This part carries a mains transformer's coils, parts input from output and holds the terminals; 10,000 a year. Origin: centre of the core's middle leg; x along the leg, y rearward, z up.
- Leg 28 (z) x 37.5 mm (y); outer legs 56 apart; window 42 long.
- Input coil of 780 turns; two output coils of 420, one over the other, plus 0.5 insulation. Wire 0.392.
- 6 mm surface path, input to output.
- Six blades 0.8 thick: shank 4.0, barbs 4.4, 4.5 and 4.6, shoulders 5.4. They enter from the front at x ±23.2, shoulders at y -37.4. Left z: -7, 21; right: 14, 0, -7, -21. Each takes 67 N both ways.
- Each wire end runs to its blade.
- Insulating channels above and below, 0.8 thick, 40 inside, with 6 wide keys at y 0, tips 39.1 apart.
- Up to 130 °C; flame-retardant.

Heat, flame rating and blade loads point to PA6-GF30 V0, injection moulded. The mould halves open front to rear and form the chambers; two slides form the bore and the outer faces.

The bore is 28.5 x 38 mm, with flared mouths to guide the leg. Two chambers, each 17.25 mm wide and 11.2 deep, take 44 turns a layer. The input coil needs 18 layers, 7.1 mm; the outputs need 20, 8.3 mm with insulation. The wall between them is 2.2 mm thick and unbroken, and gives about 7 mm from copper to copper.

A rail on each flange has seven slots at 7 mm pitch, which include all six blade positions. Slots of 4.1 x 0.8 mm leave 0.65 mm under each shoulder, 64 MPa at 67 N. The barbs load the nylon to 70 MPa. Two ribs on each flange brace its rail.

Behind every place a 2.6 mm slot passes one wire. Grooves 5.9 mm wide grip the 6 mm keys.

CAD program (CadQuery, mm):

```python
"""Bobbin. The right half, mirrored about the middle wall."""

import cadquery as cq
from math import copysign, radians, tan

CORE_H = 84
LEG = 14
TONGUE = 2 * LEG
STACK = 37.5
DRAFT = 0.5
SLOPE = tan(radians(DRAFT))
BORE_Y, BORE_Z = STACK + 0.5, TONGUE + 0.5  # EI 84 bobbin
WALL, TUBE_R, BORE_LEAD_IN = 1.3, 1.2, 0.4
TUBE_Y = BORE_Y / 2 + WALL
TUBE_Z = BORE_Z / 2 + WALL + TUBE_Y * SLOPE
DIVIDER_X, CHAMBER_X, FLANGE_X = 1.1, 18.35, 19.85
FLANGE_Y, FLANGE_Z, FLANGE_R = 35.5, 26.9, 3.5
RAIL_X, RAIL_Y, RAIL_DEPTH, RAIL_R, RAIL_EDGE_R = 25, 33, 4.4, 1.2, 0.6
PITCH, PLACES = 7, 7
TAB_SLOT_W, MOUTH_W, MOUTH_DEPTH, MOUTH_ANGLE = 4.1, 1.1, 0.5, 20
LEAD_SLOT_W, LEAD_SLOT_R = 2.6, 0.9
LEAD_SLOTS = [(21.2, 29), (21.2, 32.8), (21.2, 31), (23.8, 32.8)]  # inner and outer end, from the middle place outward
NOTCH_W, NOTCH_DEPTH, NOTCH_R = 3, 14, 2
COLLAR_Y, COLLAR_Z, COLLAR_T, COLLAR_H, COLLAR_R = 20.3, 23.2, 1.4, 5, 4
RELIEF_L, RELIEF_DEPTH, RELIEF_ANGLE = 32, 1.2, 30
RIB_H, RIB_R = 3.6, 0.45
RIBS = [(2.5 * PITCH, 1.6, -RAIL_Y, 2.8), (1.5 * PITCH, WALL, -25, 0.5),  # height on the flange, thickness, end, rise at the end
        (2.5 * PITCH, WALL, RAIL_Y, 0.5)]  # rear pair
LIP = 3.5
KEY_W = 6
KEY_DEPTH = 0.3
KEY_GRIP = 0.1
COVER_Z = FLANGE_Z + 0.1  # the keys bottom first and leave room for the bobbin's gate scar
COIL_W, COIL_X = CHAMBER_X - DIVIDER_X, (CHAMBER_X + DIVIDER_X) / 2
TAB_T = 0.8
TAB_X = 23.2


def drafted_outline(y, z, radius):
    """A rounded rectangle whose top and bottom fall by the draft to front and rear."""
    top = [(y, z - y * SLOPE), (0, z), (-y, z - y * SLOPE)]
    bottom = [(-u, -v) for u, v in top]
    return cq.Sketch().polygon([*top, *bottom, top[0]]).vertices("<X or >X").fillet(radius)


def chamber():
    """The room between two walls, drafted to front and rear."""
    reach = RAIL_Y + RAIL_DEPTH
    wall = [(COIL_W / 2 + abs(y) * SLOPE, y) for y in (-reach, 0, reach)]
    return (
        cq.Workplane("XY", origin=(COIL_X, 0, 0))
        .polyline(wall + [(-x, -y) for x, y in wall])
        .close()
        .extrude(CORE_H / 2, both=True)
    )


def flange_face():
    return cq.Workplane("YZ", origin=(FLANGE_X, 0, 0))


# Unbroken middle wall
middle_wall = cq.Workplane("YZ").placeSketch(drafted_outline(FLANGE_Y, FLANGE_Z, FLANGE_R)).extrude(2 * WALL)

# Flange with lead slots in front and notches behind
notches = (
    flange_face()
    .pushPoints([(FLANGE_Y, PITCH), (FLANGE_Y, -PITCH)])
    .slot2D(2 * NOTCH_DEPTH, NOTCH_W)
    .extrude(-2 * WALL)
)
flange = (
    flange_face()
    .center((FLANGE_Y - RAIL_Y) / 2, 0)
    .rect(FLANGE_Y + RAIL_Y, 2 * FLANGE_Z)
    .extrude(-2 * WALL)
    .edges("|X and >Y")
    .fillet(FLANGE_R)
    .cut(notches)
    .edges("|X and >Y")
    .filter(lambda edge: abs(edge.Center().z) < 2 * PITCH)
    .fillet(NOTCH_R)
)
for place in range(-(PLACES // 2), PLACES // 2 + 1):
    inner, outer = LEAD_SLOTS[abs(place)]
    lead_slot = (
        flange_face()
        .center(-(inner + outer) / 2, place * PITCH)
        .rect(outer - inner, LEAD_SLOT_W)
        .extrude(-2 * WALL)
        .edges("|X")
        .fillet(LEAD_SLOT_R)
    )
    flange = flange.cut(lead_slot)

# Terminal rail with a snug tab slot and its flared mouth at each place
rail_outline = cq.Sketch().rect(2 * (RAIL_X - FLANGE_X), 2 * FLANGE_Z).vertices().fillet(RAIL_R)
tab_slots = (
    cq.Workplane("XZ", origin=(TAB_X, -RAIL_Y, 0))
    .rarray(PITCH, PITCH, 1, PLACES)
    .rect(TAB_T, TAB_SLOT_W)
    .extrude(RAIL_DEPTH)
)
mouths = (
    cq.Workplane("ZX", origin=(TAB_X, -RAIL_Y - RAIL_DEPTH, 0))
    .rarray(PITCH, PITCH, PLACES, 1)
    .rect(TAB_SLOT_W, MOUTH_W)
    .extrude(MOUTH_DEPTH, taper=MOUTH_ANGLE)
)
rail = (
    cq.Workplane("XZ", origin=(FLANGE_X, -RAIL_Y, 0))
    .placeSketch(rail_outline)
    .extrude(RAIL_DEPTH, taper=DRAFT)
    .faces("<Y")
    .edges()
    .fillet(RAIL_EDGE_R)
    .cut(tab_slots)
    .cut(mouths)
)

# Chamber
bobbin = middle_wall.union(flange.union(rail)).cut(chamber())

# Grooves for the covers' keys
grooves = (
    flange_face()
    .pushPoints([(0, COVER_Z), (0, -COVER_Z)])
    .rect(KEY_W - KEY_GRIP, 2 * LIP)
    .extrude(-KEY_DEPTH)
)
bobbin = bobbin.cut(grooves)

# Collars astride the core
relief = (
    cq.Workplane("ZY", origin=(FLANGE_X + COLLAR_H, 0, 0))
    .rect(RELIEF_L, 2 * (COLLAR_Y + 2 * WALL))
    .extrude(RELIEF_DEPTH, taper=RELIEF_ANGLE)
)
collars = (
    flange_face()
    .pushPoints([(COLLAR_Y, 0), (-COLLAR_Y, 0)])
    .rect(COLLAR_T, 2 * COLLAR_Z)
    .extrude(COLLAR_H, taper=DRAFT)
    .faces(">X")
    .edges("|Y")
    .fillet(COLLAR_R)
    .cut(relief)
)
bobbin = bobbin.union(collars)

# Ribs with rounded crests between the slots
for z, thickness, end, rise in RIBS:
    root = copysign(COLLAR_Y, end)
    rib = (
        cq.Workplane("XY", origin=(0, 0, z))
        .polyline([(FLANGE_X, root), (FLANGE_X + RIB_H, root), (FLANGE_X + rise, end), (FLANGE_X, end)])
        .close()
        .extrude(thickness / 2, both=True)
        .edges("not(|X or |Y or |Z)")
        .fillet(RIB_R)
    )
    bobbin = bobbin.union(rib).union(rib.mirror("XY"))

# Tube, and its drafted bore with a flared mouth for the EI 84 tongue
tube = cq.Workplane("YZ").placeSketch(drafted_outline(TUBE_Y, TUBE_Z, TUBE_R)).extrude(FLANGE_X)
throat = FLANGE_X - 2 * BORE_LEAD_IN
throat_flare = throat * SLOPE
mouth_flare = throat_flare + BORE_LEAD_IN
bore = (
    cq.Workplane("YZ")
    .rect(BORE_Y, BORE_Z)
    .workplane(offset=throat)
    .rect(BORE_Y + 2 * throat_flare, BORE_Z + 2 * throat_flare)
    .workplane(offset=FLANGE_X - throat)
    .rect(BORE_Y + 2 * mouth_flare, BORE_Z + 2 * mouth_flare)
    .loft(ruled=True)
)
bobbin = bobbin.union(tube).cut(bore)

result = bobbin.union(bobbin.mirror("YZ"))
```
